The front of a round parts feeder carries a flat control panel, 71.4 mm wide, centred at 180° and reaching up to 225.5 mm above the table, and the gap round it must be closed. The drum's main shell has an outside radius of 255 mm and leaves an opening from 137.5 to 222.5°, with a band above it from 226.1 to 275 mm, whose free end at 221° leaves a joint of 1.5°; M4 threads lie behind that shell at 135 and 225°, at heights 40, 80, 120, 160, 200 and 256, and a groove in the base plate, 2.5 mm wide at mean radius 255.8, has its bottom at 10.7. It is wiped daily and comes off for service; 300 a year.

The piece lies outside the main shell, so it comes off without disturbing the panel. Its outside radius is 255 + 1.52 = 256.5 mm. It runs from 132.5 to 227.5° and laps the shell by 5° at each side, where shared M4 screws hold both sheets.

The panel's opening is 72.6 mm wide and ends at 226.1 mm, which leaves 0.6 mm round the panel. It is open at the bottom, so the skin drops over the panel from above into its groove.

The top edge stops at 242 mm. That leaves a bridge of 16 mm above the opening, which joins the two halves and covers the lower edge of the shell's band. Only an ear of 8.5° at each side rises to 275 mm, to take the screw at 256. The one at 225° reaches in to 219°, so it also covers the band's joint and laps its free end by 2°.

It is laser cut from 1.52 mm 304 sheet, rolled and polished. The piece cut from the opening stays in, on tabs down both its sides, until the sheet is rolled: the bridge alone, 16 mm of a height of 231, would kink in the rolls and leave the edges beside it too flat for the groove.

The model, in build123d:

```python
"""Control skin."""

import math
from types import SimpleNamespace as Sizes
from build123d import *

CLEAR = {2.5: 2.9, 3: 3.4, 4: 4.5, 5: 5.5, 6: 6.6, 8: 9, 10: 11}
THIN = 1.52
DRUM_R = 255
RIM_TOP = 275
FOOT_T = 12.7
SKIN_GROOVE = Sizes(w=2.5, depth=2)
SEAM, SEAM_EAR = 47.5, 8.5  # degrees: the control skin's edges to each side of the panel, and the width of its ears
CONTROL_SKIN_R, CONTROL_SKIN_TOP = DRUM_R + THIN, 242
SKIN_SCREW_Z, SEAM_SCREW_Z = 256, (40, 80, 120, 160, 200)
COLUMN_ANGLES = (135, 225, 315, 45)
SEAM_ANGLES = COLUMN_ANGLES[:2]
SLIDE_Z, RING_T = 243.5, 18
RING_Z = SLIDE_Z - RING_T
PANEL = Sizes(x=-255.5, w=71.4, tab=28, screw_x=-236, screw_pitch=44, gauge_z=194, regulator_z=148, inlet_z=100, socket_z=64, air_z=38, air_y=-22, socket_pitch=32)


def facing(origin, way, across):
    return Plane(origin=origin, z_dir=way, x_dir=across).location


def front(x, y=0, z=0):
    return facing((x, y, z), (1, 0, 0), (0, 1, 0))


def turn(angle):
    return Rot(0, 0, angle)


def box_outline(x0, x1, z0, z1, r):
    return [(x0 + r, z0 + r, r), (x1 - r, z0 + r, r), (x1 - r, z1 - r, r), (x0 + r, z1 - r, r)]


def tangent(first, second):
    """The ends of the straight by which an outline runs from one circle to the next."""
    (a, ra), (b, rb) = ((Vector(x, y), r) for x, y, r in (first, second))
    angle = math.atan2((b - a).Y, (b - a).X) - math.acos((ra - rb) / (b - a).length)
    out = Vector(math.cos(angle), math.sin(angle))
    return a + out * ra, b + out * rb


def outline(circles, inset=0):
    """The face inside an outline of circles and their common tangents."""
    rounds = [(x, y, r - inset) for x, y, r in circles]
    if len(rounds) == 1:
        return Face(Wire.make_circle(rounds[0][2], Plane(Vector(rounds[0][:2]))))
    lines = [tangent(a, b) for a, b in zip(rounds, rounds[1:] + rounds[:1])]
    edges = []
    for (p, q), (start, _) in zip(lines, lines[1:] + lines[:1]):
        edges += [Edge.make_line(p, q), Edge.make_tangent_arc(q, q - p, start)]
    return Face(Wire(edges))


def section(points, plane=Plane.XY):
    """A polygon of points (x, y); a third number breaks that corner, and a negative one rounds it."""
    with BuildSketch() as sketch:
        Polygon(*(p[:2] for p in points), align=None)
        for x, y, size in (p for p in points if len(p) == 3):
            corner = sketch.vertices().sort_by_distance((x, y))[0]
            chamfer(corner, size) if size > 0 else fillet(corner, -size)
    return plane.location * sketch.face()


def turned(points):
    """A body of revolution about z, from its half section of (radius, z)."""
    with BuildPart() as body:
        revolve(section(points, Plane.XZ), Axis.Z)
    return body.part


def place(tool, places, mode=Mode.ADD):
    with Locations(*places):
        add(tool, mode=mode)


def bore(places, d, depth, lead=0, above=0):
    """Flat-bottomed holes into the faces at those places; above clears what stands over the face."""
    mouth = [(d / 2, -lead), (d / 2 + lead, 0)] if lead else []
    place(turned([(0, -depth), (d / 2, -depth), *mouth, *([(d / 2 + lead, above)] if above or not lead else []), (0, above)]), places, Mode.SUBTRACT)


def face_off(face, circles, height):
    """Mills away what stands over that face inside the outline."""
    extrude(face * outline(circles), height, dir=Plane(face).z_dir, mode=Mode.SUBTRACT)


def outward(r, angle, z):
    return turn(angle) * front(r, 0, z)


def skin(r, first, last, low=FOOT_T - SKIN_GROOVE.depth, high=RIM_TOP):
    """A stretch of rolled skin of outside radius r, from one angle to another."""
    with BuildPart() as shell:
        revolve(section([(r - THIN, low), (r, low), (r, high), (r - THIN, high)], Plane(turn(first) * Plane.XZ.location)), Axis.Z, last - first)
    return shell.part


PANEL_TOP = RING_Z + 0.6


def seam_screws(r, angle):
    return [outward(r, angle, z) for z in (*SEAM_SCREW_Z, SKIN_SCREW_Z)]


with BuildPart() as shell:
    add(skin(CONTROL_SKIN_R, 180 - SEAM, 180 + SEAM, high=CONTROL_SKIN_TOP))
    add([skin(CONTROL_SKIN_R, ear, ear + SEAM_EAR, low=CONTROL_SKIN_TOP) for ear in (180 - SEAM, 180 + SEAM - SEAM_EAR)])
    bore([at for a in SEAM_ANGLES for at in seam_screws(CONTROL_SKIN_R, a)], CLEAR[4], 2 * THIN)
    face_off(front(-CONTROL_SKIN_R - 1), box_outline(-PANEL.w / 2 - 0.6, PANEL.w / 2 + 0.6, 0, PANEL_TOP, 1), 10)

result = shell.part
```
